- Carries two folding blades on the top of a drone's rotor shaft and drives them.
- Datum: the shaft's shoulder; heights are upward.
- Shaft: 1.96 mm below the shoulder, 1.5 mm above it. Two flats, 1.25 mm apart, start at 1.36 mm. A clip groove starts at 4.31 mm.
- A brass bush ends 0.04 mm under the shoulder and carries the resting rotor. The pod's crown, from 3.7 mm radius outward, also reaches that height.
- Blades: eyes 1.7 mm thick with a 3.0 mm bore and 3.3 mm outer radius, 6.5 mm either side of the shaft. They swing freely and must not reach the shaft. Their roots start 4.1 mm from the eyes' axes and hang lower than the eyes.
- A cap plate closes the blades in from above, with 1.2 mm screws on the blade axes.
- At 8,750 rpm each blade pulls outward with about 9 N. Torque up to 4.6 mN m, lift 0.44 N.
- Blades strike furniture.
- Yearly: 1,200,000.

Blade strikes and sliding on brass decide the material: nylon is tough and wears slowly.

The base is an oblong plate, 20.4 x 7.2 mm and 1.2 mm thick. A 4.2 mm boss under it lifts the plate 1.16 mm clear of the pod's crown and runs on the bush. The bore is 0.04 mm tight on the spigot and is pressed down to the shoulder, so the shaft's length and not the press sets the rotor's height. Above, the bore has two flats to take the torque.

Two posts of 2.8 mm give the blade eyes 0.2 mm of play. They are 1.9 mm high, so the 1.7 mm eyes stay free when the cap is screwed down. If one post took the 9 N alone, it would see about 9 x 0.95 / 2.1 = 4 MPa. A blade that folds back stops with its root on the plate's long side, just past a right angle. One that folds forward goes somewhat further, to the cross bar in the middle and the plate's side. The blades do not reach the ring round the bore. The hub's top ends 0.05 mm under the clip groove.

The part in build123d (millimetres):

```python
"""Propeller hub. The shaft's shoulder, from which the brief counts heights, is at z = 14.04 (JOURNAL[1])."""

import math
from build123d import *

DRAFT = 0.7
SMALL_PILOT = 1.0
TOWER_Z = 5.5
BUSH_L = 8.5
BUSH_FLANGE = (4.2, 0.5)
END_FLOAT = (0.02, 0.04)  # under and over the bush
JOURNAL = (TOWER_Z - BUSH_FLANGE[1] - END_FLOAT[0], TOWER_Z + BUSH_L + END_FLOAT[1])
SPIGOT_D, SPIGOT_PRESS, SHAFT_FLATS, FLATS_Z = 1.5, 0.04, 1.25, 15.4
HUB_L, HUB_W, PIVOT_X, POST_D = 20.4, 7.2, 6.5, 2.8
HUB_Z = (JOURNAL[1], 15.2, 16.4, 18.3, 20.2)  # boss, lower plate from and to, top plate from and to
BASE = (Align.CENTER, Align.CENTER, Align.MIN)


def tan(degrees):
    return math.tan(math.radians(degrees))


def block(x0, x1, y0, y1, z0, z1):
    return Solid.make_box(abs(x1 - x0), abs(y1 - y0), abs(z1 - z0), Plane((min(x0, x1), min(y0, y1), min(z0, z1))))


def post(x, y, d, z0, z1, angle=DRAFT):
    """A round post or hole of diameter d at z0, leaning in toward z1 (out, if the angle is negative)."""
    plane, high = Plane((x, y, z0), z_dir=(0, 0, z1 - z0)), abs(z1 - z0)
    return Solid.make_cone(d / 2, d / 2 - high * tan(angle), high, plane) if angle else Solid.make_cylinder(d / 2, high, plane)


boss, low, high, top, _ = HUB_Z
with BuildPart() as part:
    with BuildSketch(Plane.XY.offset(low)):
        SlotOverall(HUB_L, HUB_W)
    extrude(amount=high - low)
    add(post(0, 0, 4.2, boss, low, 0))
    with BuildSketch(Plane.XY.offset(high)):
        Circle(2.1)
        RectangleRounded(1.6, HUB_W - 0.8, 0.5)
        with GridLocations(2 * PIVOT_X, 0, 2, 1):
            Circle(POST_D / 2)
    extrude(amount=top - high)
    with GridLocations(2 * PIVOT_X, 0, 2, 1):
        Cylinder(SMALL_PILOT / 2, top, align=BASE, mode=Mode.SUBTRACT)
    # light press on the shaft's spigot and flats, down onto its shoulder
    bore = SPIGOT_D - SPIGOT_PRESS
    add(post(0, 0, bore, boss, FLATS_Z + 0.3, 0), mode=Mode.SUBTRACT)
    add(post(0, 0, bore, FLATS_Z, top, 0) & block(-2, 2, -SHAFT_FLATS / 2, SHAFT_FLATS / 2, 0, top), mode=Mode.SUBTRACT)

result = part.part
```
